Each fork of a 600 kg stacker needs reinforcing where it meets the carriage. The fork is a downward-open channel, 170 mm wide, 70 high and 6 thick, with 16 mm outer bend radii. It is welded to a vertical carriage plate and bends there with 1.77 kN·m, over 200,000 lifts. The two forks' inner flanges are 210 mm apart, and a pallet's middle block up to 145 mm wide slides in between them, not always straight. Two are needed per truck, 300 a year.

The block leaves 32.5 mm beside each fork, so the reinforcement can lie flat on the inner flange. A plate of 10 mm S355 still leaves 22.5 mm. It is laser-cut and welded all round to the flange, and to the carriage plate at its end, so it carries load through the heel seam.

At the heel it is 60 mm high and starts 4 mm under the fork's top, close to the corner that is pulled. Its upper edge stands over the start of the bend, and the weld fills the gap there. The section's second moment of area rises from about 0.80 to 1.10 million mm⁴, and the stress in the lower edge falls from 115 to 77 MPa.

A blunt end would only move the weak spot along the fork. So from 70 mm on, the plate tapers to 20 mm at its full length of 220. The end is bevelled at 20 degrees down to 3 mm, so that a crooked block slides past.

The model, in build123d:

```python
"""Heel doubler. Takes the pull off the fork's inner top corner. It is welded all round to the flange, and with it through to the carriage plate.

It is drawn lying on its welded face: y runs along the fork from the carriage plate, x is the height on the flange, measured from 34 mm under the fork's top, and z is the thickness."""

import math
from build123d import *

def tan(degrees):
    return math.tan(math.radians(degrees))


def flank(x):
    """A face that looks to the right; its spots are (y, height)."""
    return Plane.YZ.offset(x)


DOUBLER_T = 10
DOUBLER_L = 220
DOUBLER_H = 60
DOUBLER_FLAT = 70
DOUBLER_END = 20
DOUBLER_LAND, DOUBLER_BEVEL = 3, 20  # a lead-in for the pallet's middle block; the weld bead fills the step


def outline(*corners):
    """A sketch through corners (x, y); a third number rounds that corner."""
    with BuildSketch() as sketch:
        Polygon(*[corner[:2] for corner in corners], align=None)
        for corner in corners:
            if len(corner) > 2:
                fillet(sketch.vertices().sort_by_distance((*corner[:2], 0))[0], corner[2])
    return sketch.sketch


def both_halves(*corners):
    """The corners of a right half, followed by their mirror images."""
    return [*corners, *[(-x, *rest) for x, *rest in reversed(corners) if x]]


half, end, bevel = DOUBLER_H / 2, DOUBLER_END / 2, DOUBLER_T - DOUBLER_LAND
with BuildPart() as doubler:
    extrude(outline(*both_halves((half, 0), (half, DOUBLER_FLAT, 100), (end, DOUBLER_L, 5))), DOUBLER_T)
    extrude(flank(0) * outline((DOUBLER_L, DOUBLER_LAND), (DOUBLER_L, DOUBLER_T), (DOUBLER_L - bevel / tan(DOUBLER_BEVEL), DOUBLER_T)), half, both=True, mode=Mode.SUBTRACT)

result = doubler.part
```
